The high-voltage winding of a 20 kHz transformer needs a former that keeps its coils apart. Former and winding are afterwards enclosed in resin.

- Four coils in series, side by side on one axis, share 10 kV equally.
- Each has 130 turns of 0.5 mm enamelled wire, about 0.56 mm over the enamel.
- Both ends of the winding must leave from outermost turns, to terminals 19.5 mm either side of the middle.
- No lead may run down the side of a coil, past turns at another voltage.
- The finished resin ring has a 49 mm bore, is 90 mm across and 70 mm long. At least 3 mm of resin must remain at the bore, 7 mm at each end and 8 mm outside the former.
- Resin must be able to reach every gap under vacuum.
- Room temperature: -10 to 50 °C.
- Quantity: 500 a year.

Four slots hold the coils, each 10 mm wide and 6 mm deep. With 17 turns in a layer, 130 turns make 8 layers, about 4.5 mm high.

The wire crosses between neighbouring slots through a 4 mm slit in each of the three inner cheeks. The slits reach to 0.1 mm above the slot floor. Two coils can thus start from one crossover at the bottom and wind outward in opposite senses, and the two pairs join at the top in the middle slit. That puts both ends on the outside with no lead beside a coil.

Neighbouring coils then differ by up to 2 × 2.5 = 5 kV. The 3 mm cheeks see 5/3 = 1.7 kV/mm, and resin fills the slits.

The bobbin is turned from phenolic tube, which insulates and needs no mould at this quantity; the slits are milled. Its 56 mm bore leaves 3.5 mm of resin inside, its 55 mm length 7.5 mm at each end, and its 72 mm cheeks 9 mm outside.

The part in OpenSCAD (millimetres):

```openscad
// Secondary bobbin. The wire crosses from disc to disc in the slits of the three inner cheeks, which the resin fills.

$fn = 180;

eps = 0.01;
cheek = 3;
secondary_bore = 56;
secondary_in = 60;
secondary_cheek_d = 72;
sections = 4;
section_w = 10;
crossover_w = 4;
crossover_floor = secondary_in / 2 + 0.1;
section_pitch = section_w + cheek;

module bobbin() {
    difference() {
        union() {
            cylinder(d = secondary_in, h = sections * section_pitch, center = true);
            for (k = [0 : sections])
                translate([0, 0, (k - sections / 2) * section_pitch])
                    cylinder(d = secondary_cheek_d, h = cheek, center = true);
        }
        cylinder(d = secondary_bore, h = sections * section_pitch + cheek + 2 * eps, center = true);
        translate([crossover_floor, -crossover_w / 2, -(sections - 1) * section_pitch / 2])
            cube([secondary_cheek_d / 2, crossover_w, (sections - 1) * section_pitch]);
    }
}

bobbin();
```
